Moist exhaust air, 1,300 m³/h at up to 80 °C, has to rise through a washing machine from its outflow box to a joint under the roof. Design the upright duct between two rubber sockets made for pipe of 250 mm outside diameter. Each grips 38 mm of the duct's end, and their inner stops are 1,442 mm apart. The lower socket is fixed and carries the duct; the upper one may rise by up to 25 mm. Suction stays below 500 Pa, and traces of detergent condense on the wall. The yearly need is 30.

Condensate with detergent rules out painted or galvanised duct, and polypropylene pipe resists it for little money. A stock pipe of 250 mm outside with a 4 mm wall is sawn square to 1,442 mm. The rubber sockets make both joints, so the ends stay plain.

The 242 mm bore carries the air at 0.361/0.046 = 7.8 m/s. Suction cannot flatten the pipe: with a stiffness of about 400 MPa at 80 °C it would collapse near 2 × 400 × (4/246)³ = 0.0034 MPa, or 3,400 Pa, nearly seven times the limit.

Heat makes it longer by about 0.00015 × 1,442 × 60 = 13 mm. As the lower end stands on a stop, all of that goes upward, well inside the 25 mm the upper socket allows. The pipe weighs 4 kg, which the lower socket carries.

CAD program (CadQuery, mm):

```python
"""Lower stack."""

import cadquery as cq

SPLIT_Z = 2210
STACK_D = 250
STACK_WALL = 4
SPIGOT_H = 60
SOCKET_STOP = 4
BOX_TOP = 700

result = (
    cq.Workplane("XY")
    .circle(STACK_D / 2)
    .circle(STACK_D / 2 - STACK_WALL)
    .extrude(SPLIT_Z - BOX_TOP - SPIGOT_H - 2 * SOCKET_STOP)
)
```
